- Job: the turning end of a robot arm, to which grippers are bolted. It also joins the last gear, its bearing and a cable tube.
- Datum: the tool face, z = 0, positive outward.
- Gripper: ISO 9409-1-25-4-M4, so four M4 and one 4 mm pin hole on a 25 mm circle; it centres in a 38 mm recess.
- Bearing's inner ring: front face at z = −12.5. Ring, gear cup and clamp plate have 11 mm bores and reach back to z = −26. Six M3 screws on a 17 mm circle come from behind and stand 4.5 mm past the ring.
- Fixed ring round it: 34 mm bore, front face at z = −8.
- Cable tube: 7 mm outside, ends at z = −8.5.
- Central tool socket: 9 mm body, 7 mm long, with a 13 mm collar seated at z = 3.5. It must not turn.
- Loads: 5 kg centred at z = 35; 19 N m peak torque.
- Grippers are changed often. 1,000 a year.

Frequent gripper changes wear threads, and the six gear screws get only 4.5 mm of engagement. I therefore turn the flange from 7075-T6, mill the recess and holes, and anodise it.

A 10.99 mm pilot at the back centres bearing, gear cup and clamp plate together, and its bore holds the cable tube. The 33 mm hub passes the fixed ring with 0.5 mm all round, and the 52 mm head runs 0.5 mm in front of it.

The gear screws clamp with about 3,300 N each. Friction carries 6 × 3,300 × 0.15 × 0.0085 m = 25 N m, above the 19 N m peak.

The recess is 3 mm deep. Six scallops widen it, and the arcs between them still centre the gripper. Below its floor the M4 threads have 9.5 mm of metal. They run through to the bearing's ring, so gripper screws must go in no deeper than 9 mm: one longer than the thread presses on the ring and leaves the gripper loose. A 14 mm boss holds the socket; a 2 mm keyway clocks it opposite the pin hole, and an M2 set screw keeps it in.

The model, in CadQuery:

```python
"""Tool flange. A rim with scallops round a sunk face, and a boss in which a key clocks the tool socket to the dowel hole.
Here z = 0 lies in the gear, and the tool face is at z = 34.5."""

import cadquery as cq

WRIST_LENGTH = 150  # the wrist's pitch axis to the tool face
WRIST_TUBE_END = 142
SEAM = 0.5
PITCH = {2: 0.4, 2.5: 0.45, 3: 0.5, 4: 0.7, 5: 0.8}
CENTRING = 0.01  # the play of each spigot that centres a part of the gear
BOND = 0.05
EDGE = 0.3  # lead-in chamfer, and edge break
BOSS_THICK = 2  # of the flexspline
RING_PROUD = 0.5  # the output bearing's inner ring, over the outer one
GUARD_LIP = 1
NOSE_WIDTH = 5
NOSE_BORE = 34


class Drive:
    """One size of hollow drive. Z points to the output, and z = 0 is the circular spline's face toward the motor."""

    def __init__(self, cup_length, cup_bore, cup_circle, cup_screw, clamp, bearing_width, flange_thick, tube_d):
        self.cup_bore = cup_bore
        self.cup_circle = cup_circle
        self.cup_screw = cup_screw  # thread, length
        self.tube_d = tube_d
        self.z_bearing_front = cup_length + bearing_width
        self.z_output = self.z_bearing_front + RING_PROUD
        self.z_ledge = self.z_output + flange_thick
        self.z_clamp = cup_length - BOSS_THICK - clamp[1]  # the clamp plate's diameter and thickness
        self.z_pilot = self.z_clamp + 0.5  # short of the cup screws' heads
        self.z_tube_front = self.z_ledge - GUARD_LIP


CUP_SCREWS = 6
WRIST = Drive(cup_length=12.5, cup_bore=11, cup_circle=17, cup_screw=(3, 18), clamp=(24.5, 2), bearing_width=9, flange_thick=5, tube_d=7)
TOOL_FLANGE_D, TOOL_EDGE, TOOL_RECESS_D, TOOL_RECESS_DEEP, TOOL_BOSS_D = 52, 1.5, 38, 3, 14
TOOL_SCALLOPS, TOOL_SCALLOP_D, TOOL_SCALLOP_CIRCLE = 6, 10, 32
TOOL_CIRCLE, TOOL_THREAD, TOOL_PIN = 25, 4, 4  # the holes of ISO 9409-1-25-4-M4; a tool centres in the recess
TOOL_BOSS_PROUD = 3.5
TOOL_SOCKET_D, SOCKET_KEY, KEY_ANGLE, SET_SCREW, SET_SCREW_ANGLE = 9, (2, 1.5), 270, (2, 3), 180
Z_NOSE = WRIST.z_bearing_front + NOSE_WIDTH  # front face of the fixed ring, where the arm's last link ends
Z_TOOL_FACE = Z_NOSE + WRIST_LENGTH - WRIST_TUBE_END
Z_TOOL_FLOOR = Z_TOOL_FACE - TOOL_RECESS_DEEP
Z_TOOL_BOSS = Z_TOOL_FACE + TOOL_BOSS_PROUD


def half_section(*corners):
    """The sketch of a turned piece from its corners (diameter, z); a third number chamfers that corner."""
    points = [cq.Vector(c[0] / 2, c[1]) for c in corners]
    outline = []
    for k, (corner, point) in enumerate(zip(corners, points)):
        neighbours = points[k - 1], points[(k + 1) % len(points)]
        outline += [point + (n - point).normalized() * corner[2] for n in neighbours] if len(corner) > 2 else [point]
    return cq.Workplane("XZ").polyline(outline).close()


def thread_depth(thread, engaged):
    return engaged + 1.5 * PITCH[thread] + 0.05


def drill_depth(thread, engaged):
    return thread_depth(thread, engaged) + 2 * PITCH[thread]


def tapped_hole(thread, engaged):
    """A blind tapped hole down from z = 0, for a screw that goes in so far."""
    core, tapped, drilled = thread - PITCH[thread], thread_depth(thread, engaged), drill_depth(thread, engaged)
    section = half_section((0, 0), (thread, 0), (thread, -tapped), (core, -tapped), (core, -drilled), (0, -drilled - 0.18 * core))
    return section.revolve(360, (0, 0), (0, 1))


def cup_screw_engaged(d):
    return d.cup_screw[1] - (d.z_output - d.z_clamp)


def tool_flange_section():
    d = WRIST
    pilot, bore, hub = d.cup_bore - CENTRING, d.tube_d + BOND, NOSE_BORE - 1
    return half_section((bore, d.z_pilot), (pilot, d.z_pilot, EDGE), (pilot, d.z_output), (hub, d.z_output, EDGE), (hub, Z_NOSE + SEAM),
                        (TOOL_FLANGE_D, Z_NOSE + SEAM, 0.5), (TOOL_FLANGE_D, Z_TOOL_FACE, TOOL_EDGE), (TOOL_BOSS_D, Z_TOOL_FACE),
                        (TOOL_BOSS_D, Z_TOOL_BOSS, EDGE), (TOOL_SOCKET_D, Z_TOOL_BOSS, EDGE), (TOOL_SOCKET_D, d.z_tube_front), (bore, d.z_tube_front - 0.2))


flange = tool_flange_section().revolve(360, (0, 0), (0, 1))

# sunk face with its scallops, round the boss
floor = cq.Workplane("XY", origin=(0, 0, Z_TOOL_FLOOR))
recess = (
    floor.circle(TOOL_RECESS_D / 2).extrude(TOOL_RECESS_DEEP)
    .union(floor.polarArray(TOOL_SCALLOP_CIRCLE / 2, 0, 360, TOOL_SCALLOPS).circle(TOOL_SCALLOP_D / 2).extrude(TOOL_RECESS_DEEP))
    .cut(floor.circle(TOOL_BOSS_D / 2).extrude(TOOL_RECESS_DEEP))
)
flange = flange.cut(recess)
rim = flange.faces("|Z").faces(cq.selectors.NearestToPointSelector((0, 0, Z_TOOL_FACE))).val()
flange = flange.newObject([e for wire in rim.innerWires() for e in wire.Edges()]).chamfer(EDGE)

# tool screws and dowel hole
back = cq.Workplane("XY", origin=(0, 0, WRIST.z_output))
through = Z_TOOL_FLOOR - WRIST.z_output
flange = flange.cut(back.polarArray(TOOL_CIRCLE / 2, 45, 360, 4).circle(TOOL_THREAD / 2).extrude(through))
flange = flange.cut(back.center(0, TOOL_CIRCLE / 2).circle(TOOL_PIN / 2).extrude(through))

# key slot and set screw hole in the boss
key = (
    cq.Workplane("XY", origin=(TOOL_BOSS_D / 2, 0, Z_TOOL_BOSS - SOCKET_KEY[1]))
    .box(TOOL_BOSS_D / 2, *SOCKET_KEY, centered=(True, True, False))
    .rotate((0, 0, 0), (0, 0, 1), KEY_ANGLE)
)
set_screw = (
    cq.Workplane("YZ", origin=(TOOL_BOSS_D / 2, 0, Z_TOOL_BOSS - SET_SCREW[0]))
    .circle(SET_SCREW[0] / 2)
    .extrude(TOOL_BOSS_D / 4, both=True)
    .rotate((0, 0, 0), (0, 0, 1), SET_SCREW_ANGLE)
)
flange = flange.cut(key).cut(set_screw)

# cup screws, from the back
cup_hole = tapped_hole(WRIST.cup_screw[0], cup_screw_engaged(WRIST)).val()
cup_holes = (
    back.workplane(invert=True)
    .polarArray(WRIST.cup_circle / 2, 0, 360, CUP_SCREWS)
    .eachpoint(lambda loc: cup_hole.moved(loc), True)
)
flange = flange.cut(cup_holes)

result = flange
```
